Spent water-based detergent leaves a parts washer through this fitting, in an 18.2 mm hole in the tub's 1.2 mm steel floor. Below the floor it receives an M14 x 2 plug with a 16 mm long thread, a head 21 mm across flats and 8.8 mm high, and a 14 x 1.5 mm O-ring under that head; it must not leak with 263 mm of liquid above it, nor hold back liquid on the floor. Fitting and plug together may hang 60 mm below the floor, to leave room for a waste can, and 20,000 are needed a year.

The thread needs far more depth than a 1.2 mm floor offers, so a separate boss is turned from bar and TIG welded under the tub. S235 is chosen because it welds well, which free-cutting steel does not.

An 18 mm spigot centres the boss in the floor's hole. It is as long as the floor is thick, so it ends flush inside and leaves no rim to hold liquid back. The 26 mm body gives a 4 mm shoulder against the floor and an edge for a fillet weld all round, about 82 mm long.

The body is 15 mm high, which keeps the sealing face away from the weld's heat and gives the plug nearly its full length of thread.

The O-ring lies in a recess 17.8 mm across and 1.2 mm deep. The plug's head squeezes the 1.5 mm cord by a fifth, then seats on the metal outside the recess, so tightening harder cannot crush the ring.

The model, in CadQuery:

```python
"""Drain boss, upside down: the sealing face is at z = 0, and the spigot that enters the floor points to -z."""

import cadquery as cq

STOUT = 1.2
TUB_T = STOUT
BOSS_D = 26
BOSS_H = 15
SPIGOT_D = 18
DRAIN_THREAD = 14
SEAL_D = 17.8
SEAL_H = 1.2

boss = (
    cq.Workplane("XY")
    .circle(BOSS_D / 2)
    .extrude(-BOSS_H)
    .faces(">Z")
    .edges()
    .chamfer(0.5)
    .faces("<Z")
    .workplane()
    .circle(SPIGOT_D / 2)
    .extrude(TUB_T)
    .faces(">Z")
    .workplane(origin=(0, 0, 0))
    .cboreHole(DRAIN_THREAD, SEAL_D, SEAL_H)
)

result = boss
```
